Please design the bracket that holds one belt drive on a robot's carriage, which accelerates along the gearbox's axis at 15 m/s². The drive is a planetary gearbox with a servo motor, lying horizontally, 4.9 kg in all. Its centre of gravity is 111 mm behind the gearbox's mounting face.

The gearbox centres on a 60 mm pilot and takes four M6 on a 70 mm circle. Its axis must be 46 mm above the carriage's top face. The belt's middle runs 35 mm in front of the gearbox's mounting face, square to the axis and level. The two runs together pull with about 1,100 N.

The carriage is a 22 mm aluminium plate. It may be given a locating groove up to 2 mm deep to suit your part, and it can be reached from below before assembly. The pulley must stay square to the belt. 60 a year.

A single upright plate is enough here, because the belt pulls parallel to it, 23 mm in front. I mill it from 12 mm 6061-T6 tooling plate, 96 mm wide and 92 mm high. The 60 mm bore has a small lead-in for the pilot, and four 6.6 mm holes take the gearbox's screws.

The lower edge stands 2 mm deep in the carriage's groove, which keeps the pulley square to the belt. Two M6 threads in that edge, 17 mm deep and 78 mm apart, are screwed from below, outside the gearbox's bore.

Two loads try to tip the plate. The belt acts 48 mm above the lower edge; with 87 mm from the front edge to the far screw that is 1,100 x 48 / 87 = 610 N. The drive's weight and inertia act across the plate, where the screws have only 6 mm of lever: (48 x 111 + 73 x 48) / 6 = 1,470 N, or 740 N each. M6 screws carry both.

The model, in CadQuery:

```python
"""Kick mount: the plate that holds the belt drive. The origin lies on the gearbox's axis, in the face toward the belt; x points to the gearbox, whose mounting face is at x = 12, and z up. The carriage's top face is at z = -46."""

import math
import cadquery as cq

PITCH = {6: 1}
CLEAR = {6: 6.6}
GEAR_PILOT = 60
GEAR_CIRCLE = 70
MOUNT_T = 12
SEAT_DEEP = 2
SLED_TOP = 522
SEAT_Z = SLED_TOP - SEAT_DEEP
KICK_BELT_Z = 568
KICK_MOUNT = (96, 612)

width, top = KICK_MOUNT[0], KICK_MOUNT[1] - KICK_BELT_Z
bottom = SEAT_Z - KICK_BELT_Z
screw_side = GEAR_CIRCLE / math.sqrt(2)
foot_screws = [(0, -39), (0, 39)]

mount = (
    cq.Workplane("YZ")
    .center(0, (bottom + top) / 2)
    .rect(width, top - bottom)
    .extrude(MOUNT_T)
    .edges("|X and >Z")
    .fillet(16)
)

# Pilot and screw holes of a frame 80 gearbox, from the face that it sits on.
# The pilot has a lead-in of 0.5 x 45 degrees.
mount = (
    mount.faces(">X")
    .workplane(origin=(0, 0, 0))
    .cskHole(GEAR_PILOT, GEAR_PILOT + 1, 90)
    .faces(">X")
    .workplane(origin=(0, 0, 0))
    .rect(screw_side, screw_side, forConstruction=True)
    .vertices()
    .hole(CLEAR[6])
)

# Blind threads; the tap drill goes three pitches deeper.
mount = (
    mount.faces("<Z")
    .workplane(origin=(MOUNT_T / 2, 0, 0))
    .pushPoints(foot_screws)
    .hole(6, 17)
    .faces("<Z")
    .workplane(origin=(MOUNT_T / 2, 0, 0))
    .pushPoints(foot_screws)
    .hole(6 - PITCH[6], 17 + 3 * PITCH[6])
)

result = mount
```
